Close the rear of a vacuum gauge's case. Measure x from the gauge's free end, y from its centreline, z from your outer face.

- Case: edge at z 2.5, x 3 to 114, 70 mm inside, end open to z 31.4; a stop rib inside each long wall at x 108.1 to 109.3, in to y ±33.6; two hooks at x 111.9, y ±28.7, ledges at z 24.9.
- Top cover: x 0 to 3; two barbs at y ±14, ledges at z 14.5. All four are 6.2 wide, 0.85 proud toward +x.
- Magnet housing: slides in along z 32.5, 47.5 mm across at x 110, 46.1 at x 46; presses rearward with 25 N.
- Circuit board: x 31 to 32.6, edge at z 2.7, needs steadying.
- Side panel: foot at y 34.9 to 35.9, down to z 1.4, x 5.5 to 90.
- Clamp screws: 5.6 mm pan heads at x 37.35, y ±12.5, z 11.75 to 14.15, turned from outside.

IP40, indoors; 3,000 a year.

The cover must shut the case, carry the magnet housing and still let a screwdriver in. Moulding in PC-ABS V0 puts all of that on one 2.5 mm plate.

- **Catches:** two windows in the end wall take the hooks, and two 1.7 mm tabs take the barbs, with 0.1 mm of play. A tab bends about 0.7 mm at 12.1 mm from its root. The strain is 1.5 × 1.7 × 0.7 / 12.1² = 1.2%, which PC-ABS bears briefly. All four would let go if the cover slid toward +x, so its lips end at x 108, 0.1 mm short of the case's stop ribs.
- **Rails:** two ribs at y ±14 follow the housing's taper, about 0.25 mm clear, and take the 25 N. The end wall is cut out to 48 mm so that the housing passes.
- **Screws:** two tubes narrow to 6.4 mm and end at z 12.5, round the heads. The rounded heads leave 0.5 mm all round, or nearly 1 mm on one side, little reserve against a 1 mm wire.
- **Neighbours:** forks with a 2 mm slot steady the board, and a 1.2 mm groove takes the panel's foot.

CAD program (CadQuery, mm):

```python
"""Rear cover."""

from math import radians, tan
import cadquery as cq

DRAFT, RIB_DRAFT, PLAY = 1, 0.6, 0.1
WALL = 2
DECK_T = 2.6
RIB_T = 1.3
TOP_T, REAR_T, BRIM, BRIM_R, LIP_H = 3, 2.5, 2, 1.2, 2
CASE_L = 114
CASE_W = 74
DECK_Z = 34
AXIS_Z = 32.5
BARREL_BORE = 48
INSERT_L = 90.5
END_SLOT_Y, END_SLOT_Z, SLOT_W, SLOT_H = 28.7, 25, 6.5, 2
TAB_W, TAB_T, TAB_L, CATCH = 11, 1.7, 14, 12  # snap tabs of both covers
REAR_TAB_Y = 14
FORK_Y = 20
FORK_H = 3
LIP_END = 108
WELL_D, WELL_BORE, WELL_Z = 8.8, 6.4, 12.5  # wells that take the clamp screws' heads
RAIL_Y = 14
TONGUE_T, TONGUE_H = 1, 1.1  # the side insert's foot in the rear cover
LENGTH = 130.5
FLANGE_H = 19.5
FIT = 0.05
CUP_L = 65
CUP_END = LENGTH - FLANGE_H - CUP_L
BOARD_X = 31
BOARD_T = 1.6
CLAMP_T = 6.5
CLAMP_PITCH = 25
SPACER_L = 1.5
SIDES = (-1, 1)


def wall_y(z, inset=0):
    """Half the width of the drafted case at height z."""
    return CASE_W / 2 - (z - REAR_T) * tan(radians(DRAFT)) - inset


def case_section(z0, z1, inset=0):
    return [(-wall_y(z0, inset), z0), (wall_y(z0, inset), z0), (wall_y(z1, inset), z1), (-wall_y(z1, inset), z1)]


CLAMP_X = BOARD_X + BOARD_T + SPACER_L + CLAMP_T / 2
WELLS = [(CLAMP_X, side * CLAMP_PITCH / 2) for side in SIDES]

inset, top = WALL + PLAY, DECK_Z - DECK_T - 2 * PLAY
cover = (
    cq.Workplane("XY")
    .box(CASE_L, CASE_W + 2 * BRIM, REAR_T, centered=(False, True, False))
    .edges("|Z and <X")
    .fillet(BRIM)
    .edges("not(|Z or >X)")
    .fillet(BRIM_R)
)

# End wall with the saddle for the cell and two snap windows
end_wall = (
    cq.Workplane("XZ")
    .polyline([(CASE_L - WALL - 0.3, REAR_T), (CASE_L, REAR_T), (CASE_L, top), (CASE_L - WALL + PLAY, top)])
    .close()
    .extrude(CASE_W / 2, both=True)
    .intersect(cq.Workplane("YZ").polyline(case_section(REAR_T, top, inset + PLAY)).close().extrude(CASE_L))
    .cut(cq.Workplane("YZ").center(0, AXIS_Z).circle(BARREL_BORE / 2).extrude(CASE_L + 1))
    .cut(
        cq.Workplane("YZ")
        .pushPoints([(side * END_SLOT_Y, END_SLOT_Z - SLOT_H / 2) for side in SIDES])
        .rect(SLOT_W, SLOT_H)
        .extrude(CASE_L + 1)
    )
)

# Two rails that carry the magnet housing up to the saddle
saddle_x = CASE_L - WALL - 0.3
saddle = (
    cq.Workplane("XZ", origin=(0, 0, AXIS_Z))
    .polyline([
        (saddle_x + WALL, 0),
        (saddle_x + WALL, BARREL_BORE / 2),
        (saddle_x, BARREL_BORE / 2),
        (saddle_x - CASE_L, BARREL_BORE / 2 - CASE_L * tan(radians(RIB_DRAFT))),
        (saddle_x - CASE_L, 0),
    ])
    .close()
    .revolve(360, (0, 0, 0), (1, 0, 0))
)
rails = (
    cq.Workplane("XY", origin=(0, 0, REAR_T))
    .pushPoints([((CUP_END + CASE_L - 1) / 2, side * RAIL_Y) for side in SIDES])
    .rect(CASE_L - 1 - CUP_END, RIB_T + 2 * PLAY)
    .extrude(TAB_L, taper=RIB_DRAFT)
    .cut(saddle)
)

# Groove for the side insert's foot
lip_y = wall_y(REAR_T + LIP_H, inset + FIT)
groove = cq.Workplane("XY", origin=(TOP_T + WALL, lip_y, REAR_T - TONGUE_H - PLAY)).box(
    INSERT_L - TOP_T - WALL, TONGUE_T + 2 * PLAY, TONGUE_H + PLAY, centered=False
)

# Lips, snap tabs, forks for the gauge board and wells to the clamp screws
details = (
    cq.Workplane("XY", origin=(TOP_T + FIT + TAB_T / 2, REAR_TAB_Y, REAR_T))
    .rect(TAB_T, TAB_W)
    .extrude(TAB_L, taper=RIB_DRAFT)
    .cut(
        cq.Workplane("XY", origin=(TOP_T, REAR_TAB_Y, REAR_T + CATCH + PLAY - SLOT_H / 2))
        .box(4 * TAB_T, SLOT_W, SLOT_H)
    )
)
for start, end in ((TOP_T + WALL, BOARD_X - WALL), (CLAMP_X, LIP_END)):
    details = details.union(
        cq.Workplane("XY", origin=(start, lip_y - TAB_T, REAR_T)).box(end - start, TAB_T, LIP_H, centered=False)
    )
forks = (
    cq.Workplane("XY", origin=(BOARD_X + BOARD_T / 2, FORK_Y, REAR_T))
    .pushPoints([(side * (BOARD_T + TAB_T + 4 * PLAY) / 2, 0) for side in SIDES])
    .rect(TAB_T, SLOT_W)
    .extrude(FORK_H)
)
well = (
    cq.Workplane("XY", origin=(*WELLS[1], REAR_T))
    .circle(WELL_D / 2)
    .extrude(WELL_Z - REAR_T, taper=RIB_DRAFT)
)
details = details.union(forks).union(well).mirror("XZ", union=True)

well_bores = (
    cq.Workplane("XY")
    .pushPoints(WELLS)
    .circle(WELL_BORE / 2 + WELL_Z * tan(radians(RIB_DRAFT)))
    .extrude(WELL_Z, taper=RIB_DRAFT)
)

result = cover.union(end_wall).union(rails).cut(groove).union(details).cut(well_bores)
```
